Design the piston for a single-acting lifting ram; each truck has two, so 300 are made a year. The barrel's bore is 38.1 mm, the stroke 1,750 mm and the highest oil pressure 190 bar, from below. Heights are from the rod's lower end. The rod is 31.75 mm thick and ground square there, with a 20 mm recess 13 mm deep and an M16 thread beyond it to 40 mm. A loose tube, 34.9 mm outside, stands on the piston round the rod. Use a bought U-cup of 38.1 x 28.6 x 6.35 mm and guide tape 9.8 mm wide and 1.5 mm thick. Oil must not reach the rod, and no steel may touch the barrel.

I make the piston solid, with its stud in one piece. A through-bolt would need another seal, and oil could creep along it to the rod.

It is turned from C45 bar, with stud, pilot and both grooves in one chucking, so that they run true to each other. The body is 37.8 in diameter and 44 long. Tape in its groove stands out to 38.04, so the tape runs in the bore and the steel stays clear. The U-cup's groove is 7 wide, near the oil side.

A pilot of 19.96, 12 long, centres the piston in the rod, and the shoulder seats on the rod's ground end. Pressure gives 190 bar x 1,140 mm² = 21.7 kN. On the ring of 478 mm² outside the recess that is 45 MPa, so the M16 stud only holds the parts together.

Two 5 mm holes in the lower face take a pin spanner.

CAD program (FreeCAD, mm):

```python
"""Piston, drawn upright from its lower face at z = 0; the rod's lower end, from which the brief measures, is at z = 44."""

import FreeCAD as App
import Part
from FreeCAD import Vector

SIDES = (1, -1)
UP = Vector(0, 0, 1)
PISTON_H = 44
PILOT_D, PILOT_H, PISTON_STUD, STUD_H = 20, 12, 16, 36  # on the piston's top


def turn(profile):
    """Revolves the corners (r, z) about the z axis."""
    points = [Vector(r, 0, z) for r, z in profile]
    face = Part.Face(Part.makePolygon(points + points[:1]))
    return face.revolve(Vector(0, 0, 0), UP, 360)


PILOT_TOP, STUD_TOP = PISTON_H + PILOT_H, PISTON_H + STUD_H
PISTON = [(0, 0), (18, 0), (18.9, 1), (18.9, 6), (14.3, 6), (14.3, 13), (18.9, 13), (18.9, 24), (17.52, 24), (17.52, 34), (18.9, 34), (18.9, PISTON_H - 1), (18, PISTON_H), (PILOT_D / 2 - 0.02, PISTON_H), (PILOT_D / 2 - 0.02, PILOT_TOP - 0.8),
          (9.2, PILOT_TOP), (6.5, PILOT_TOP), (6.5, PILOT_TOP + 4), (PISTON_STUD / 2, PILOT_TOP + 4), (PISTON_STUD / 2, STUD_TOP - 1.5), (PISTON_STUD / 2 - 1.5, STUD_TOP), (0, STUD_TOP)]

p = turn(PISTON)
p = p.cut([Part.makeCylinder(5 / 2, 6, Vector(s * 9, 0, 0), UP) for s in SIDES])  # for a pin spanner

result = p
Part.show(result)
```
